The clear litter bin of a toy vacuum is closed by an imitation cyclone, and this part is the lower half, which hangs into the bin and shows through its wall. Heights are from the floor and radii from the bin's axis; angles run counter-clockwise seen from above, with the back at 90°. The bin's rim is at z 44 with an inner radius of 47.2 mm; two windows at 6° and 171°, z 40.0 to 41.7, are reached by entries 16° further round, 10 and 7 mm wide. A springy finger under the 6° window has a pip, 0.7 mm high, that clicks behind the lug there and lets go at about 6 N on the rim. The dome cap above has three bosses for 2.6 mm screws at radius 14 and 90°, 210° and 330°, ending at z 58, a recess of 97.4 mm across and 2.5 mm deep in its lower edge, and an 18 mm notch at the back. An intake flap swings up to z 23.5 at 35 mm behind the axis. Children twist the lid off and lift the bin by it with 8 N; 100,000 a year.

This part has to be lid, latch and decoration at once. It is moulded in ABS with 1.6 mm walls and parted at its flange. The flange, 1.6 mm thick, rests on the bin's rim inside the cap's recess, and a plug below it centres the lid with 0.3 mm of play.

Two lugs, 1.4 mm thick, go down the entries and turn 16° into the windows, where they reach about 1.3 mm into the wall. They are 9 and 6 mm wide and not quite opposite, so the lid fits only one way. A tongue of 17.4 mm in the cap's notch sets the cap's angle.

Below the plug the form steps in and tapers to z 15, with eight lobes for the cyclone look; the taper leaves the flap its swing. The eight raised panels above the lobes would be 3.1 mm thick if solid, nearly twice the wall, and would show sink marks through the bin. So they are cored from inside, 1.5 mm deep, open at the top and ending 1.6 mm short of each panel's sides and foot, which leaves 1.6 mm. Three hollow pillars take the screws from below, so no heads show on the dome.

The part in CadQuery (millimetres):

```python
"""Bowl."""

import math
import cadquery as cq

CENTRE = [(0, 0)]
WALL = 1.8
THIN = 1.6
DRAFT = 1
CLEAR_D = 2.9
HEAD_ROOM_D = 5.6
EAR_D, SPIGOT, SPIGOT_D = 8.4, 1, 5.8  # each boss enters a socket in the piece that it carries
BREATHER_W = 18
BIN_R = 48.4
BIN_RIM_Z = 44
BAND_R = 50
PORTS = 8
BOWL_Z, BOWL_R, LOBE_Z, DRUM_STEP_R, PLUG_Z, PLUG_PLAY = 15, 23.5, 32, 41, 39, 0.3
DOME_SCREW_R, DOME_JOINT_Z = 14, 58
LUGS = ((6, 9), (171, 6))
LUG_R = 48.45
LUG_Z = (40.2, 41.6)
FLOOR_Z = 8


def lean(height, draft=DRAFT):
    return abs(height) * math.tan(math.radians(draft))


def polar(r, angle):
    return r * math.cos(math.radians(angle)), r * math.sin(math.radians(angle))


DOME_SCREWS = [polar(DOME_SCREW_R, 90 + 120 * k) for k in range(3)]


def turned(points):
    """A profile of (r, z), revolved about z."""
    return cq.Workplane("XZ").polyline(points).close().revolve(360, (0, 0, 0), (0, 1, 0))


def post(d, root, tip, places=CENTRE, draft=DRAFT):
    """Round posts or bores, d across at the tip and wider toward the root."""
    body = turned([(0, root), (d / 2 + lean(tip - root, draft), root), (d / 2, tip), (0, tip)]).val()
    return cq.Workplane("XY").pushPoints(places).eachpoint(lambda loc: body.moved(loc))


def bar(l, w, x, root, tip, draft, angle):
    """A radial bar centred at x, w across at the root and narrower at the tip, turned about z."""
    a, b = w / 2, w / 2 - lean(tip - root, draft)
    return (
        cq.Workplane("YZ", origin=(x, 0, 0))
        .polyline([(-a, root), (a, root), (b, tip), (-b, tip)])
        .close()
        .extrude(l / 2, both=True)
        .rotate((0, 0, 0), (0, 0, 1), angle)
    )


def sockets(body, seat, way, places):
    """Where a boss that comes along way (1 up, -1 down) seats: its socket and the screw's hole."""
    return (
        body.cut(post(SPIGOT_D, seat - way * SPIGOT, seat, places, 12))
        .cut(post(CLEAR_D, seat, seat + way * THIN, places, 0))
    )


def pillars(body, root, seat, places):
    """Hollow pillars that a screw enters from below."""
    body = (
        body.union(post(EAR_D + 0.4, root + WALL / 2, seat + SPIGOT, places))
        .cut(post(HEAD_ROOM_D, root, seat - THIN, places))
    )
    return sockets(body, seat, -1, places)


def bin_radius(z, inset=0.0):
    return BIN_R + lean(z - FLOOR_Z) - inset


def bowl_form(inset=0.0):
    plug, top = bin_radius(BIN_RIM_Z, WALL) - PLUG_PLAY - inset, BIN_RIM_Z + (3 if inset else 0.5)
    drum_r, low, high = DRUM_STEP_R - inset, LOBE_Z + inset, PLUG_Z + inset
    lobe = turned([(0, 22 + 1.2 * inset), (3, 22 + 1.2 * inset), (10.5 - 0.7 * inset, 26.5 + 0.7 * inset),
                   (13.5 - inset, LOBE_Z + 0.3 * inset), (13.4 - inset, low + 1), (0, low + 1)]).val()
    form = turned([(0, BOWL_Z + inset), (BOWL_R - 1.5 - 0.3 * inset, BOWL_Z + inset),
                   (BOWL_R + 0.5 - 0.6 * inset, BOWL_Z + 1 + 0.8 * inset),
                   (36 - 0.8 * inset, 27.5 + 0.6 * inset), (38 - inset, low), (drum_r - 0.15, low), (drum_r, high),
                   (plug - 0.8, high), (plug - lean(top - high - 1), high + 1), (plug, top), (0, top)])
    form = form.union(cq.Workplane("XY").polarArray(27, 0, 360, PORTS).eachpoint(lambda loc: lobe.moved(loc)))
    # raised outside and cored inside, so that they don't sink
    panels = post(2 * (drum_r + 1.5 - lean(high - low)), high, low).cut(post(2 * (drum_r - 1), low, high))
    for k in range(PORTS // 2):
        panels = panels.cut(bar(2 * BAND_R + 10, 14 + 2 * inset, 0, high, low, -DRAFT, (k + 0.5) * 360 / PORTS))
    return form.union(panels)


def lugs(low, high, inner, outer, draft=0, wider=0.0):
    strips = [bar(16, w + wider, BIN_R - 4, high, low, draft, angle).val() for angle, w in LUGS]
    ring = post(2 * outer, high, low).cut(post(2 * inner, low, high))
    return ring.intersect(cq.Workplane("XY").newObject(strips))


def lug_notches(floor=LUG_Z[1]):
    """The mould reaches through the flange onto each lug, and shuts off on sloping faces."""
    return lugs(floor, BIN_RIM_Z + THIN, bin_radius(LUG_Z[1], WALL + PLUG_PLAY + 0.1), BAND_R + 10, 3, 1)


clock = (  # clocks the cap
    cq.Workplane("XY", origin=(0, BAND_R - 2.5, BIN_RIM_Z))
    .box(BREATHER_W - 0.6, 3, THIN, centered=(True, True, False))
)

bowl = (
    bowl_form()
    .union(post(2 * (BAND_R - WALL - 0.1), BIN_RIM_Z + THIN, BIN_RIM_Z, draft=3))
    .union(clock)
    .union(lugs(*LUG_Z, BIN_R - WALL, LUG_R))
    .cut(lug_notches())
    .cut(bowl_form(THIN))
)
bowl = pillars(bowl, BOWL_Z, DOME_JOINT_Z, DOME_SCREWS)

result = bowl
```
